Closing the underside of a spray arm's shallow front half is this part's job; it also lies in the joint that carries the arm. Two a machine, 160 a year.

Datum is the lance's axis, x forward from the column's middle. The arm's beam stands on the part with its underside at z = -63.1, over y = 22 to 66, then rises at 45 degrees. Its side is at y = 81.5 up to z = -32, and at 84.1 above that. Two brackets pull up from below with M8 bolts at x = ±184.7, y = 32 and 57. They take 440 N, the loaded arm's weight. The guns charge powder at 100 kV, so the part must be earthed; the beam is.

A lift-off hood comes down outside, its inner faces at y = ±84.1 and its lower edge at z = -50. M4 screws pass through it into the nose frame at x = 364.7, z = -41. The arm ends at x = 371. At the rear, a deeper pan's 45-degree end is welded on at x = -200.

It has to be thin where it is clamped and still close the arm against powder, so it is a shallow pan in 1.9 mm 5052-H32. That alloy folds and welds well. It is laser-cut, folded and painted yellow, on the outside only.

Painted all over, it could lie insulated between beam and brackets, hold a charge and spark into the powder. Paint would also creep under the bolts' pull and slacken them. So the whole inside stays bare, and the beam stands on metal over y = 22 to 66. The nose frame needs that as well: it sits 0.05 mm inside the pan, less than a coat of paint. Below, a strip 20 mm wide is masked over each bracket, at x = ±184.7, right across the flat bottom. The brackets are painted too; their designer is asked to leave them bare on top from y = -56 to 71, and in a 15 mm circle under each bolt's head.

The pan is 572.5 mm long, from x = -202 to 370.5, half a millimetre short of the arm's end. Its flat bottom spans y = ±71, then bevels up beside the beam.

The upright laps lie against the hood's inner faces and overlap it by 15 mm, so powder has no straight way in. Both faces are at y = ±84.1, which leaves no play and no room for paint: on painted laps the hood would bind and scrape. The nose frame keeps the laps from moving inward, so their outsides are masked too, from z = -50 up; the hood's thin sides spring enough for the rest. The hood is painted as well; its designer is asked to leave its inner faces bare. The laps end at z = -35, 3 mm under the beam's step.

Four 9 mm holes take the M8 bolts. The sheet is only squeezed there, between beam and brackets, so the arm's weight does not bend it. A 4.5 mm hole in each lap lets the nose screws hold hood and pan together.

The model, in CadQuery:

```python
"""Arm floor. Painted outside only; the laps' outsides and a 20 mm strip over each bracket stay bare too."""

import cadquery as cq

SIDES = (1, -1)  # both ways along an axis
T19 = 1.9
P13 = 12.7
CLEAR = {3: 3.4, 4: 4.5, 5: 5.5, 6: 6.6, 8: 9, 10: 11, 12: 13.5}
BELT_Z = 36
CLAMP_MOUNT_V = 8.3
DRIVE_X = 157
BELT_X = DRIVE_X + BELT_Z
BRACKET_X = BELT_X - CLAMP_MOUNT_V
HOUSE_X1 = 371
HOUSE_Y = 86
SLIM_Z = -65
DEEP_Z = -140
SLIM_BEVEL = 15
LAP = 15
END_GAP = 0.5
RAMP_X = -275  # where the deeper pan starts to rise at 45 degrees
FRAME_X1 = HOUSE_X1 - P13
ARM_BOLTS_Y = (32, 57)
NOSE_SCREW_Z = -41

ARM_BOLTS = [(s * BRACKET_X, y) for s in SIDES for y in ARM_BOLTS_Y]


def ramp(z):
    """Where the sloping end of the deeper pan is at that height."""
    return RAMP_X + z - DEEP_Z


def pan(x, length, floor, bevel):
    """A pan whose upright laps lie inside the hood."""
    y = HOUSE_Y - T19
    half = [(HOUSE_Y - bevel, floor), (y, floor + bevel - T19), (y, floor + bevel + LAP)]
    return (
        cq.Workplane("YZ", origin=(x, 0, 0))
        .polyline([(-u, v) for u, v in reversed(half)] + half)
        .close()
        .extrude(length)
        .edges("|X and (not >Z)")
        .fillet(2 * T19)
        .faces(">Z or <X or >X")
        .shell(-T19)
    )


start = ramp(SLIM_Z) - 2
arm_holes = (
    cq.Workplane("XY", origin=(0, 0, SLIM_Z))
    .pushPoints(ARM_BOLTS)
    .circle(CLEAR[8] / 2)
    .extrude(T19)
)
nose_holes = (
    cq.Workplane("XZ")
    .center(FRAME_X1 + P13 / 2, NOSE_SCREW_Z)
    .circle(CLEAR[4] / 2)
    .extrude(HOUSE_Y, both=True)
)

result = (
    pan(start, HOUSE_X1 - END_GAP - start, SLIM_Z, SLIM_BEVEL)
    .cut(arm_holes)
    .cut(nose_holes)
)
```
